Where the power cable enters a servo motor, a plastic outlet is screwed on a flat side of the aluminium frame. The joint must keep out water jets (IP55). Datum: the centre of the lead slot in the frame; x along the motor toward its shaft end, y across.

- Slot: 6.8 mm along y, 3.6 mm along x, with rounded ends, through a 3.5 mm wall. Its edges must not touch the leads.
- Leads: three, 1.6 mm across, side by side along y.
- Earth terminal: a 5.5 mm ring under an M3 screw at (1.0, 11.3). It has to sit on bare metal, inside the sealed area.
- Outlet: its underside has a seat 1.2 mm deep, 8.2 mm wide along x and 20.8 mm long along y, with round ends, centred at (1.0, 5.0). Inside that is an open chamber 6 mm wide.
- The frame ends at x = -3.3.
- 20,000 a year.

One moulded piece of NBR does two jobs here: it seals the outlet, and it guards the leads in the slot.

The seal is a rim 0.9 mm wide that follows the outlet's chamber. It is 1.5 mm thick in a seat of 1.2 mm, so the screws squeeze it by a fifth. At 7.8 mm wide it lies wholly on the frame, 0.4 mm from the frame's end. The middle is open round the earth terminal, which therefore touches metal and still lies inside the seal.

A collar fills the slot and reaches 3.4 mm into the 3.5 mm wall. Its hole is 5.1 × 1.9 mm, for three leads that together measure 4.8 × 1.6 mm, and 0.85 mm of rubber keeps them off the aluminium. A bridge ties the collar to the rim, so there is one part to fit and it cannot slip through. The mould parts at the collar's root.

The model, in CadQuery:

```python
"""Outlet gasket. It seals round the lead slot and the earth lug; its collar lines the slot as a grommet.

The origin lies on the frame's face, on the axis of the outlet's cable: the slot's centre is at x = 0.8 here, so every x is 0.8 more than in the brief. z points out of the frame.
"""

import cadquery as cq

OUTLET_Z = -32.5
SLOT_Z, SLOT_W, SLOT_L = -31.7, 3.6, 6.8  # the three phases' way through the frame
GASKET_W = 0.9
GASKET_T = 1.5
GROMMET_T, GROMMET_L = 0.85, 3.4  # the gasket's collar
EARTH_SCREW = (1.8, 11.3)
CHAMBER_W = 6
CHAMBER_FROM = -1.3


def lead_slot(margin):
    return (
        cq.Workplane("XY")
        .center(SLOT_Z - OUTLET_Z, 0)
        .slot2D(SLOT_L + 2 * margin, SLOT_W + 2 * margin, 90)
    )


def chamber_outline(margin=0, start=CHAMBER_FROM):
    """The room under the outlet, over the lead slot and the earth lug."""
    width = CHAMBER_W + 2 * margin
    return (
        cq.Workplane("XY")
        .center(EARTH_SCREW[0], (start + EARTH_SCREW[1]) / 2)
        .slot2D(EARTH_SCREW[1] - start + width, width, 90)
    )


rim = chamber_outline(GASKET_W).extrude(GASKET_T).cut(
    chamber_outline(start=CHAMBER_FROM + CHAMBER_W / 2).extrude(GASKET_T)
)
tie = (  # ties the collar to the rim
    cq.Workplane("XY")
    .center(SLOT_Z - OUTLET_Z - SLOT_W / 3, 0)
    .rect(2 * SLOT_W / 3, SLOT_L)
    .extrude(GASKET_T)
)
collar = lead_slot(0).extrude(GROMMET_L + GASKET_T).translate((0, 0, -GROMMET_L))

gasket = (
    rim.union(tie)
    .union(collar)
    .cut(lead_slot(-GROMMET_T).extrude(GROMMET_L, both=True))
)

result = gasket
```
